- The hinge shaft on which a rover's rear axle rolls 30 degrees either way.
- Datum: front face of the axle block; distances forward from it, mm.
- Block: wall 5 thick, bore 26, six M4 screws from behind on a 39 circle; round them an O-ring in its front face, in a groove of 45.8 to 50.2 diameter, which the shaft's flange covers.
- Bearings 30 x 42 x 7 at 9 to 16 and 45 to 52, with a spacer of 33 outside between their inner rings; these are clamped with the spacer and an encoder ring by a lock nut M30 x 1.5 at 57 to 66.
- Lip seal for 26 diameter, just ahead of the nut.
- Stops: two 12 mm rubber-sleeved pins at 34 radius, 49 degrees either side of straight down, standing at 1 to 9.
- Two 6.5 cables and one of 4 pass through, in a bush of 22 outside.
- Loads: 56 N m bending, 20 N m on a stop.
- Two a year; sand.

The cables set the bore at 22 mm and the bearings set the outside at 30, so the wall is 4 mm. Its section modulus is 1,880 mm³, and 56 N m gives 30 MPa. I still choose 7075-T6, for its harder thread under a nut that is tightened hard. Steel would weigh nearly three times as much.

All diameters but the flange's are turned. A 34 mm shoulder backs the rear bearing, and the nut pulls everything against it. Behind it the flange is 53 mm across and 7 mm thick, with M4 threads right through. A 4 mm spigot centres it in the block.

The stop is part of the flange: a tongue 10 mm wide, pointing down and reaching 37 mm radius. It meets a pin after 30 degrees, because half the tongue and half the sleeve take up the other 19. They touch 32 mm from the axis, so 20 N m makes 620 N there, and about 33 MPa at the tongue's root, which is rounded to 4.2 mm. The mill cuts it together with the flange.

The part in FreeCAD (millimetres):

```python
"""Roll shaft. z runs backward along its axis, with the block's front face at z = 530; down is -y."""

import math

import FreeCAD as App
import Part
from FreeCAD import Vector

WHEELBASE = 560
EDGE = 0.3  # lead-in on turned corners
BLOCK_HALF_X = 30
ROLL_BACK = 521
BLOCK_FACE = WHEELBASE - BLOCK_HALF_X
ROLL_NOSE, ROLL_THREAD, ROLL_PCD, ROLL_FLANGE_D, ROLL_FLANGE_T = 460.5, (464, 474.5), 39, 53, 7
ROLL_SEAL = (26, 34, 4)
TONGUE_W = 10
TONGUE_R = 38
TONGUE_FILLET = 4.2
ROLL_SHAFT = [(22, ROLL_NOSE, 0.8), (ROLL_SEAL[0], ROLL_NOSE, 0.6), (ROLL_SEAL[0], ROLL_THREAD[0]), (30, ROLL_THREAD[0], 1), (30, ROLL_BACK), (34, ROLL_BACK), (34, BLOCK_FACE - ROLL_FLANGE_T),
              (2 * TONGUE_R + 1, BLOCK_FACE - ROLL_FLANGE_T, 0), (2 * TONGUE_R + 1, BLOCK_FACE, 0), (25.97, BLOCK_FACE), (25.97, BLOCK_FACE + 4), (22, BLOCK_FACE + 4, 0.8)]


def ring_of(pcd, count, z):
    angles = [2 * math.pi * k / count for k in range(count)]
    return [Vector(pcd / 2 * math.cos(a), pcd / 2 * math.sin(a), z) for a in angles]


def bore(shape, places, d, depth):
    return shape.cut([Part.makeCylinder(d / 2, depth, p, Vector(0, 0, -1)) for p in places])


def broken(profile):
    """The half section in the XZ plane, its square outside corners chamfered."""
    points, out = [Vector(p[0] / 2, 0, p[1]) for p in profile], []
    for k, p in enumerate(points):
        back, on = (points[k - 1] - p).normalize(), (points[(k + 1) % len(points)] - p).normalize()
        size = profile[k][2] if len(profile[k]) > 2 else EDGE
        square = abs(back.dot(on)) < 1e-6 and on.cross(back).y < 0
        out += [p + back * size, p + on * size] if square and size else [p]
    return out


def half_section(profile):
    points = broken(profile)
    return Part.Face(Part.makePolygon(points + [points[0]]))


def flange_outline():
    """The round flange with its tongue down, filleted where they meet."""
    r, half, low = ROLL_FLANGE_D / 2, TONGUE_W / 2, 1 - TONGUE_R
    x = half + TONGUE_FILLET
    centre = Vector(x, -math.sqrt((r + TONGUE_FILLET) ** 2 - x ** 2), 0)
    on_tongue = Vector(half, centre.y, 0)
    on_round = centre * (r / (r + TONGUE_FILLET))
    middle = centre + ((on_tongue - centre) + (on_round - centre)).normalize() * TONGUE_FILLET
    corner = Vector(half, low, 0)
    left_round, left_middle, left_tongue, left_corner = [Vector(-p.x, p.y, 0) for p in (on_round, middle, on_tongue, corner)]
    curves = [
        Part.Arc(left_round, Vector(0, r, 0), on_round),
        Part.Arc(on_round, middle, on_tongue),
        Part.LineSegment(on_tongue, corner),
        Part.LineSegment(corner, left_corner),
        Part.LineSegment(left_corner, left_tongue),
        Part.Arc(left_tongue, left_middle, left_round),
    ]
    return Part.Face(Part.Wire([c.toShape() for c in curves]))


shaft = half_section(ROLL_SHAFT).revolve(Vector(0, 0, 0), Vector(0, 0, 1), 360)
flange = flange_outline().translated(Vector(0, 0, ROLL_NOSE))
shaft = shaft.common(flange.extrude(Vector(0, 0, 100)))
shaft = bore(shaft, ring_of(ROLL_PCD, 6, BLOCK_FACE), 4, ROLL_FLANGE_T)

result = shaft.removeSplitter()
Part.show(result)
```
